- Lowest number ring of a pipette's mechanical counter. Each 5 µl click must bring up its next figure, 0 and 5 in turn. Heights in mm from its underside.
- Runs on a 7 mm spindle that makes 60 clicks a turn.
- Driven by a 16-tooth pinion, module 0.35, on an axis 8.4 from the spindle's, over the lowest 1.1. It makes six turns to the spindle's one.
- Between each 5 and 0 it must move a carry pinion on the same side axis by a quarter turn, and hold it still otherwise.
- Carry pinion: 8 teeth, module 0.35. Four of them reach down to 3.55; all eight are present from 4.55 to 5.45.
- The next ring starts at 5.4. A mask stands 7.7 before the axis.
- Light torque; 121 °C steam; 20,000 a year.

Sixty clicks a turn are too many figures for a ring this small. With 32 teeth it turns at half the pinion's speed, three times the spindle's, and needs only 20 figures.

From the bottom up it has four layers:
- the driven gear, 1.2 mm;
- a smooth drum 14.8 mm across with 20 printed figures, 0.3 mm clear of the mask;
- a locking disc of 7.15 mm radius, on which the carry pinion's long teeth ride;
- ten pairs of teeth at a 40-tooth pitch, each pair over a notch in the disc.

A pair moves the 8-tooth pinion by two teeth, a quarter turn, during one figure's 18°.

The figures are printed round the drum every 18°, 0 and 5 in turn, with a 0 at the model's -Y to suit the carry notches. Moulded tick marks alone would all look alike, and the ring could not be read. The figures are 1.8 mm high and 1 mm wide on the drum's 2.3 mm face, in a white, baked two-part ink that stands the steam. PPS takes ink poorly, so the drum is plasma-treated before printing.

All teeth lie along the pull, so a plain two-part mould round the drum makes them. PPS-GF40 keeps its size in steam. The bore is 7.1 mm, and the ring is 5.3 mm high, which leaves 0.1 mm of end play.

The model, in CadQuery:

```python
"""Units ring."""

from math import cos, radians, sin
import cadquery as cq

SPINDLE_D = 7
JOURNAL = SPINDLE_D / 2 + 0.05
RING_R = 7.4
RING_L = 5.3
GEAR_TOP = 1.2
DRUM_TOP = 3.5
DISC_TOP = 4.4
UNITS_GEAR = (32, 5.15, [(5, 0.34), (5.6, 0.25), (5.95, 0.1)])
QUICK_GEAR = (40, 6.6, [(6.45, 0.3), (7, 0.21), (7.15, 0.14)])


def wedge(z, height, half_angle, toward=-90):
    """A sector about the axis, reaching past the ring."""
    corners = [(30 * cos(radians(toward + a)), 30 * sin(radians(toward + a))) for a in (-half_angle, 0, half_angle)]
    return cq.Workplane("XY", origin=(0, 0, z)).polyline([(0, 0), *corners]).close().extrude(height)


def gear(z, height, teeth, root, tooth, angles=None):
    """A disc with its teeth, or with those at the given angles. A wheel has a gap toward its pinion, which has a tooth there."""
    plane = cq.Workplane("XY", origin=(0, 0, z))
    profile = [(r, -w) for r, w in tooth] + tooth[::-1]
    one_tooth = plane.polyline(profile).close().extrude(height)
    wheel = plane.circle(root).extrude(height)
    for angle in angles or spaced(teeth, 180 / teeth if root > JOURNAL else 0):
        wheel = wheel.union(one_tooth.rotate((0, 0, 0), (0, 0, 1), angle))
    return wheel


def spaced(count, first=0):
    return [first + k * 360 / count for k in range(count)]


driven = UNITS_GEAR
carries = 10
carrier = QUICK_GEAR

teeth, _, tooth = carrier
step = 360 / teeth
notches = spaced(carries, 90 - step)

# Smooth, for 20 printed figures: 0 and 5 in turn, with a 0 at -Y
drum = cq.Workplane("XY", origin=(0, 0, GEAR_TOP)).circle(RING_R).extrude(DRUM_TOP - GEAR_TOP)

disc = (
    cq.Workplane("XY", origin=(0, 0, DRUM_TOP))
    .circle(tooth[-1][0])
    .circle(JOURNAL)
    .extrude(DISC_TOP - DRUM_TOP)
)
for angle in notches:
    disc = disc.cut(wedge(DRUM_TOP, DISC_TOP - DRUM_TOP, step / 2, angle))

carry_angles = [angle + side * step / 2 for angle in notches for side in (-1, 1)]
ring = (
    gear(0, GEAR_TOP, *driven)
    .union(drum)
    .union(gear(DRUM_TOP, RING_L - DRUM_TOP, *carrier, carry_angles).union(disc))
    .cut(cq.Workplane("XY").circle(JOURNAL).extrude(RING_L))
)

result = ring
```
